In every wheel hub of our four-wheeled field robot, two ball bearings share a housing, and the wheel nut squeezes their inner rings toward each other. Something between them must take that force, so that the balls do not.

Datum: the housing's inner end face; the outer one is at 25.0 mm. The bearings are 8 x 16 x 5, with a 1.1 mm flange that rests outside each face. Once clamped, the flanges should have 0.2 mm of float in all. The inner rings are 10.6 mm outside; the outer rings begin at 11.0. The shaft is 8 mm, the housing bore 16. The M8 nut is tightened to 5 N m, roughly 3.1 kN. The part turns with the shaft. Four hubs, one robot a year.

Length is what matters. Each bearing reaches 5 - 1.1 = 3.9 mm into the housing, so with the float the gap is 25.0 + 0.2 - 7.8 = 17.4 mm. A sleeve faced to that length carries the nut's force from ring to ring.

I turn it from 12 mm 6061 bar, bored 8.1 mm to slide on the shaft. A plain 12 mm end would rub on the standing outer rings, so both ends are chamfered 0.7 mm, down to the 10.6 mm of the inner rings.

The end faces are then 37 mm², and 3.1 kN presses them with 85 MPa, which 6061 bears easily. The sleeve shortens by about 0.01 mm, a small part of the 0.2 mm float. It stays 2 mm clear of the housing bore all round.

The model, in build123d:

```python
"""Hub spacer, along z. z = 0 is its inner end, which lies 3.9 mm inside the housing's inner end face."""

from functools import cache
from build123d import *

ON_FLOOR = (Align.CENTER, Align.CENTER, Align.MIN)
BEARING_W = 5
BEARING_FLANGE = 1.1
RING_D = 10.6
END_FLOAT = 0.1
BEARING_FLOAT, RING_SPACER_D, RING_SPACER_BORE = 2 * END_FLOAT, 12, 8.1
HUB_IN = 142
HUB_OUT = 167
HUB_BEARING_X = HUB_OUT + BEARING_FLOAT
RING_SPACER_CHAMFER = (RING_SPACER_D - RING_D) / 2  # its faces touch the inner rings only
BEARING_DEEP = BEARING_W - BEARING_FLANGE
HUB_SPACER_L = HUB_BEARING_X - HUB_IN - 2 * BEARING_DEEP


def ring_spacer(length):
    with BuildPart() as spacer:
        Cylinder(RING_SPACER_D / 2, length, align=ON_FLOOR)
        chamfer(spacer.edges().filter_by(GeomType.CIRCLE), RING_SPACER_CHAMFER)
        Cylinder(RING_SPACER_BORE / 2, length, align=ON_FLOOR, mode=Mode.SUBTRACT)
    return spacer.part


@cache
def make_hub_spacer():
    return ring_spacer(HUB_SPACER_L)


result = make_hub_spacer()
```
